Seals the flange of a plastic fan frame against the outside of a cabinet wall, against dust and splashed water (IP54). Positions are from the centre of the cut-out.

- The cut-out is 224 x 224 mm. Screw holes of 4.5 mm lie at the corners of a 234 mm square and must stay outside the seal.
- The flange is flat, 249 mm square, and made of PC-ABS.
- Once fitted, the gap between flange and panel is 2.0 to 2.5 mm, as the sheet and its paint vary.
- The snap fixings hold 100 N in all when the gap is 2.3 mm.
- The seal stays on the frame when the unit is taken out.
- Indoor air, -20 to +45 °C. 100,000 frames a year, one seal each.

The fixings are weak, so softness decides the material. A polyurethane foam that needs less than 30 kPa at 30% squeeze is cast as a bead straight onto the flange, where it cures and sticks. A closed bead has no joint at which water could pass.

The bead is 3.5 mm wide and 3.3 mm high. Gaps of 2.5 and 2.0 mm squeeze it by 24 and 39%, so it stays pressed over the whole range. At 2.3 mm it pushes with about 928 mm x 3.5 mm x 0.03 MPa = 97 N, just inside the limit. The rounded top lowers this a little.

Its inner edge is a 228.5 mm square, 2.25 mm outside the cut edge at the sides and only just outside it at the corners. The corners turn on an inner radius of 7.5 mm, which takes the bead past the inside of the screw holes with about 1.2 mm to spare.

The model, in CadQuery:

```python
"""Panel gasket."""

import cadquery as cq

GASKET_IN = 228.5
GASKET_R = 7.5
GASKET_W = 3.5
GASKET_T = 3.3


def gasket_edge(out):
    """The square so far outside the gasket's inner edge."""
    side = GASKET_IN + 2 * out
    return cq.Workplane("XY").rect(side, side).extrude(GASKET_T).edges("|Z").fillet(GASKET_R + out)


# a bead of soft polyurethane, under 30 kPa at 30%, foamed in place on the flange
gasket = (
    gasket_edge(GASKET_W)
    .cut(gasket_edge(0))
    .faces(">Z")
    .edges()
    .fillet(GASKET_W / 2 - 0.05)
)

result = gasket
```
